- Needed: 60 a year, one per robot.
- Fork at the top of a telescopic shaft that turns a robot's tool. It swings with the shaft, up to 40 degrees off vertical.
- Datum: the centre of the cardan joint; distances run down the shaft.
- The shaft is a hardened, hollow spline bar, 20 mm outside and 14 mm inside. It begins at 28 mm, and has a 6 mm hole across it at 45 mm, in line with the fork's pins.
- The joint's cross has 8 mm pins in closed needle cups, 12 mm outside and 10 mm long. Between the ears it needs 23 mm.
- Peak torque 24 Nm, both ways, in every cycle. The connection may be permanent, but must not work loose.

Reversing torque can loosen a joint that friction alone holds, so a 6 mm pin goes through yoke and bar. At the bar's surface it carries 24 / 0.020 = 1,200 N on each side, or 42 MPa of shear. Its hole is 5.97 mm, which grips the pin without a further lock.

The bar sits 32 mm deep in a 20.02 mm bore, from 28 to 60 mm, with the pin near the middle of that length. The yoke stays solid between the bar's end and the fork's throat at 24 mm.

One diameter of 40 mm serves fork and socket, so the blank is a plain turned bar of 7075, with a 4 mm chamfer at its end. The fork is milled: ears of 9 mm radius, a gap of 23 mm, and 5.5 mm radii at the root, where the ears bend.

CAD program (build123d, mm):

```python
"""Middle yoke."""

from functools import cache
from math import cos, radians, sin
from build123d import *

EDGE = 0.5  # lead-in chamfer of turned edges and seats
SLIP = 0.04  # half of it is added to the bore that the bar slides into
FIRM_GRIP = 0.03  # the hole of a pin that its fit alone holds is so much under
CUP_GRIP = 0.04  # and that of a drawn cup in a thin aluminium ear
PIN_D = 8
FORK_D = 40
FORK_GAP = 23
EAR_R = 9
FORK_THROAT = 24
FORK_ROOT_R = 5.5
CUP = (PIN_D, 12, 10)
MIDDLE_YOKE_LENGTH, BAR_SEAT, BAR_PIN_AT, BAR_PIN_D = 60, 28, 45, 6
BAR_D = 20
HANG = (Align.CENTER, Align.CENTER, Align.MAX)


def polar(radius, angle):
    return radius * cos(radians(angle)), radius * sin(radians(angle))


def radial(angle, radius, z):
    """A plane that faces outward from the z axis."""
    return Plane((*polar(radius, angle), z), x_dir=(*polar(1, angle + 90), 0), z_dir=(*polar(1, angle), 0))


def section(outside, inside=(), edge=EDGE, chamfers=None, rounds=None):
    """Half the section of a turned piece. outside and inside list (diameter, from z, to z) upward. Square outer
    corners are broken by edge; chamfers and rounds give other sizes to the corners at (diameter, z)."""
    chamfers, rounds = chamfers or {}, rounds or {}
    inside = inside or [(0, outside[0][1], outside[-1][-1])]
    corners = [(d, z) for d, *ends in outside for z in ends] + [(d, z) for d, *ends in inside for z in ends][::-1]
    spots, points = [Vector(d / 2, z) for d, z in corners], []
    for i, (corner, spot) in enumerate(zip(corners, spots)):
        before, after = spot - spots[i - 1], spots[(i + 1) % len(spots)] - spot
        square = abs(before.dot(after)) < 1e-6 and before.cross(after).Z > 0 and spot.X > 0 and corner not in rounds
        size = chamfers.get(corner, min(edge, before.length / 4, after.length / 4)) if square else 0
        points += [spot - before.normalized() * size, spot + after.normalized() * size] if size else [spot]
    with BuildSketch(Plane.XZ) as half:
        Polygon(*points, align=None)
        for (d, z), radius in rounds.items():
            fillet(half.vertices().sort_by_distance((d / 2, z))[0], radius)
    return half.sketch


def drilled(places, diameter, depth, lead_in=0):
    with Locations(*places):
        Cylinder(diameter / 2, depth, align=HANG, mode=Mode.SUBTRACT)
        if lead_in:
            Cone(diameter / 2, diameter / 2 + lead_in, lead_in, align=HANG, mode=Mode.SUBTRACT)


def fork(way):
    """Cuts the ears of a cardan fork at +x and -x, on a piece whose body lies toward way along z."""
    with BuildSketch(Plane.YZ) as cheeks:
        with Locations(*[(side * (EAR_R + FORK_D / 2), way * (FORK_THROAT - FORK_D)) for side in (1, -1)]):
            RectangleRounded(FORK_D, 2 * FORK_D, FORK_ROOT_R)
        with Locations((0, -way * FORK_D / 2)):
            Rectangle(FORK_D, FORK_D)
        Circle(EAR_R, mode=Mode.SUBTRACT)
    extrude(cheeks.sketch, FORK_D, both=True, mode=Mode.SUBTRACT)
    with BuildSketch(Plane.XZ) as gap:
        with Locations((0, way * (FORK_THROAT - FORK_D))):
            RectangleRounded(FORK_GAP, 2 * FORK_D, FORK_ROOT_R)
    extrude(gap.sketch, FORK_D, both=True, mode=Mode.SUBTRACT)
    drilled([radial(0, FORK_D / 2, 0)], CUP[1] - CUP_GRIP, FORK_D)


def middle_yoke_section():
    return section([(FORK_D, -EAR_R - 1, MIDDLE_YOKE_LENGTH)], [(0, -EAR_R - 1, BAR_SEAT), (BAR_D + SLIP / 2, BAR_SEAT, MIDDLE_YOKE_LENGTH)], chamfers={(FORK_D, MIDDLE_YOKE_LENGTH): 4})


@cache
def make_middle_yoke():
    with BuildPart() as yoke:
        revolve(middle_yoke_section(), Axis.Z)
        fork(1)
        drilled([radial(0, FORK_D / 2, BAR_PIN_AT)], BAR_PIN_D - FIRM_GRIP, FORK_D)
    return yoke.part


result = make_middle_yoke()
```
